A thumb clip ends the measuring linkage of a motion capture glove. This part joins the last link to the saddle on the nail and houses the motor that gives touch cues.

Datum: the clip's pivot; x to the thumb's tip, z out of the nail, y along the pivot; mm.

- Pivot: 6 mm shaft with a flat 2.7 from its axis, in a fork with a 5 mm slot.
- The link swings from 20° above x, over the back of the pivot, to 40° below −x. Its back stands 7 off its chord at the pivot and 11.2 at 26 along it, and faces this part when folded.
- Saddle: top face at z −14.7, with 2 mm pegs, 2 high, at x 9.2, y ±3.9, and a 1.6 × 6 screw from below at x 25.
- Motor: coin 8 × 3 with a tab 3 wide on the link's side, close over the nail's middle at x 16.8; its lead comes along the neck.
- Snag: 20 N in any direction at x 16.8, z −19.
- 300 a year, worn against sweaty skin.

The folded link decides the shape. At 20° its back comes down to about z −5.7 at x 12.7, so a level top at −3 would be hit. I slope the top from z −7.8 at x 8.2 to −3 at x 28, which leaves about 0.7 mm under the link.

A neck 4 mm thick and 9 mm wide runs from the pivot to the body at 58° under x and turns in the fork's slot. Its D-shaped hole has 0.05 mm for adhesive, because nylon alone would wear at the shaft's flat. The snag is only 25 mm from the pivot, 0.5 N·m, so sintered PA12 serves and no metal is needed.

The body is 13 mm wide. From below, an 8.6 mm pocket takes the motor right over the saddle, with a slot for its tab and a groove for its lead. Peg holes of 2.5 mm stay as sintered: the pegs stop the saddle from turning, and one screw in a 1.25 mm pilot clamps it.

The part in CadQuery (millimetres):

```python
"""Thumb carrier. Its top slopes, so that it folds far enough for a straight thumb to spread."""

import cadquery as cq

TONGUE_T = 4
HUB_R = 4.5
SHAFT_D = 6
FLAT_AT = 2.7
GLUE_GAP, PLAY, LEAD_IN, HOLE_BREAK = 0.05, 0.3, 0.3, 0.1  # on the diameter of a bonded seat, beside a face that stays as sintered, and at the mouths of holes
WALL = 1.2
SCREW_PILOT_D = 1.25
CARRIER_W, CARRIER_FROM, CARRIER_END, CARRIER_BOTTOM, NECK_L = 13, 6.5, 28, -14.7, 15
NECK, TOP = 58, [(8.2, -7.8), (CARRIER_END, -3)]  # the angle of its neck under x, and the corners of its top
MOTOR_D, MOTOR_T, MOTOR_TAB, MOTOR_X, MOTOR_ROOM_D, MOTOR_WAY = 8, 3, (5.4, 3), 16.8, 6.4, (1.4, 0.8)
SADDLE_PEG_D = 2
SADDLE_SCREW_X = 25
SADDLE_PEGS, SADDLE_PEG_PLAY = [(9.2, side * 3.9) for side in (1, -1)], 0.5  # pegs and holes both stay as sintered


def tongue(radius, length, angle):
    return (
        cq.Workplane("XZ")
        .moveTo(0, radius)
        .threePointArc((-radius, 0), (0, -radius))
        .lineTo(length, -radius)
        .lineTo(length, radius)
        .close()
        .extrude(TONGUE_T / 2, both=True)
        .rotate((0, 0, 0), (0, 1, 0), angle)
    )


def shaft_socket(play):
    """The D hole through a tongue, with a lead-in at each end."""
    rim, core, half = SHAFT_D / 2 + HOLE_BREAK, FLAT_AT - 0.2, TONGUE_T / 2
    radius, flat = (SHAFT_D + play) / 2, FLAT_AT + play / 2
    corner = (radius**2 - flat**2) ** 0.5
    lead_ins = (
        cq.Workplane("XY")
        .polyline([
            (0, -half), (rim, -half), (core, rim - core - half),
            (core, half - rim + core), (rim, half), (0, half),
        ])
        .close()
        .revolve(360, (0, 0), (0, 1))
    )
    return (
        cq.Workplane("XZ")
        .moveTo(flat, corner)
        .threePointArc((-radius, 0), (flat, -corner))
        .close()
        .extrude(half, both=True)
        .union(lead_ins)
    )


below = cq.Workplane("XY", origin=(0, 0, CARRIER_BOTTOM)).rect(100, 100).extrude(-20)
neck = tongue(HUB_R, NECK_L + HUB_R, NECK).cut(below)

# vibration motor, with room for its tab and a groove for its lead
seat_r, room_r = MOTOR_D / 2 + PLAY, MOTOR_ROOM_D / 2
room_h = TOP[0][1] - WALL - CARRIER_BOTTOM
motor = (
    cq.Workplane("XZ", origin=(MOTOR_X, 0, CARRIER_BOTTOM))
    .polyline([
        (0, 0), (seat_r + LEAD_IN, 0), (seat_r, LEAD_IN), (seat_r, MOTOR_T),
        (room_r, MOTOR_T), (room_r, room_h), (0, room_h),
    ])
    .close()
    .revolve(360, (0, 0), (0, 1))
)
tab_l = MOTOR_TAB[0] + 2

result = (
    cq.Workplane("XZ")
    .polyline(TOP[::-1] + [(CARRIER_FROM, CARRIER_BOTTOM), (CARRIER_END, CARRIER_BOTTOM)])
    .close()
    .extrude(CARRIER_W / 2, both=True)
    .edges("not <Z")
    .fillet(0.8)
    .union(neck)
    .cut(shaft_socket(GLUE_GAP))
    .cut(motor)
    .copyWorkplane(cq.Workplane("XY", origin=(0, 0, CARRIER_BOTTOM)))
    .moveTo(MOTOR_X - tab_l / 2, 0)
    .rect(tab_l, MOTOR_TAB[1] + 2 * PLAY)
    .cutBlind(MOTOR_T)
    .moveTo(MOTOR_X / 2, 0)
    .rect(MOTOR_X, MOTOR_WAY[0])
    .cutBlind(MOTOR_WAY[1])
    .pushPoints(SADDLE_PEGS)
    .circle((SADDLE_PEG_D + SADDLE_PEG_PLAY) / 2)
    .cutBlind(2.5)
    .moveTo(SADDLE_SCREW_X, 0)
    .circle(SCREW_PILOT_D / 2)
    .cutBlind(6)
)
```
